- Stands still on a post while a robot's first arm link turns round it. Its belt swings the next link backwards at twice the angle, so any play would move the wafer.
- Datum: the top of the link's floor, level with the post bearing's inner ring.
- Post: 25 mm diameter, ending at 30 mm. A washer 2 mm thick lies on the ring.
- A keyless locking bush, 25 x 42 x 20 mm, holds up to 100 N m at any angle. It is tightened from above.
- Belt: HTD 5M, 25 mm wide, centred at 30 mm. The elbow's pulley has 34 teeth and a flange above the belt.
- Lines in a 6 mm bundle leave the post's top and run outward under a lid at 54 mm.
- Room: 61 mm of radius.
- Load: 55 N m peak.
- Enclosed, in clean air.
- 150 a year.

Twice the elbow's 34 teeth makes 68, or 107 mm over the tips. At that size the peak torque pulls the belt with 55 / 0.054 = 1,020 N.

The lines decide the shape. The belt's height puts the rim's top at 43 mm, 13 mm above the post's end. A solid pulley would bury the post, so I dish it: a recess 98 mm across and 17 mm deep. The lines start their bend inside it and cross the rim with 11 mm left under the lid. The bush's screws are reached through the same recess. About 2.5 mm of metal stays under the grooves.

The hub is bored 42 mm for the locking bush. Below that, a 3 mm lip fits the post closely, centres the pulley and rests on the washer.

There is a flange only below the teeth, so the belt slips on from above; the elbow's flange guards its other edge. The grooves have no gap. I turn it from 7075 and hard anodise it against wear.

The part in CadQuery (millimetres):

```python
"""Sun pulley."""

import math
import cadquery as cq

BEARING_BORE = 25  # 6805
PITCH, TEETH = 5, 68
TIP_TO_PITCH_LINE, GROOVE_R, GROOVE_DEPTH = 0.57, 1.5, 2.05  # pitch line over the tips, radius of the belt's teeth, groove depth
SLIP = 0.02
SUN_HUB_H = 26
LOCKING_BUSH = (42, 20)  # outside, long; it holds the sun pulley without play, at whatever angle lines the links up
LINK_FLOOR = 8
BELT_Z = 38
ARM_PULLEY_W = 26
ARM_PULLEY_HUB_D = 56
PULLEY_WASHER_T = 2

# The heights over the link's floor between which the pulley has its teeth
foot = BELT_Z - LINK_FLOOR - ARM_PULLEY_W / 2
top = foot + ARM_PULLEY_W

tip = round(PITCH * TEETH / math.pi - 2 * TIP_TO_PITCH_LINE, 2)
flange_r = round(tip + 4) / 2
dish_r = round(tip - 9) / 2
bore_r = (BEARING_BORE + SLIP) / 2
bush_r = LOCKING_BUSH[0] / 2
bush_z = SUN_HUB_H - LOCKING_BUSH[1] - 1

# Stands still inside the link's near end; it is dished, so that the wires leave the post below its rim
body = (
    cq.Workplane("XZ")
    .polyline([
        (bore_r, PULLEY_WASHER_T),
        (ARM_PULLEY_HUB_D / 2, PULLEY_WASHER_T),
        (ARM_PULLEY_HUB_D / 2, foot - 4),
        (flange_r, foot - 4),
        (flange_r, foot),
        (tip / 2, foot),
        (tip / 2, top),
        (dish_r, top),
        (dish_r, SUN_HUB_H),
        (bush_r, SUN_HUB_H),
        (bush_r, bush_z),
        (bore_r, bush_z),
    ])
    .close()
    .revolve(360, (0, 0, 0), (0, 1, 0))
)

grooves = (
    cq.Workplane("XY", origin=(0, 0, foot))
    .polarArray(tip / 2, 180 / TEETH, 360, TEETH)
    .slot2D(2 * GROOVE_DEPTH, 2 * GROOVE_R)
    .extrude(top - foot)
)

result = body.cut(grooves)
```
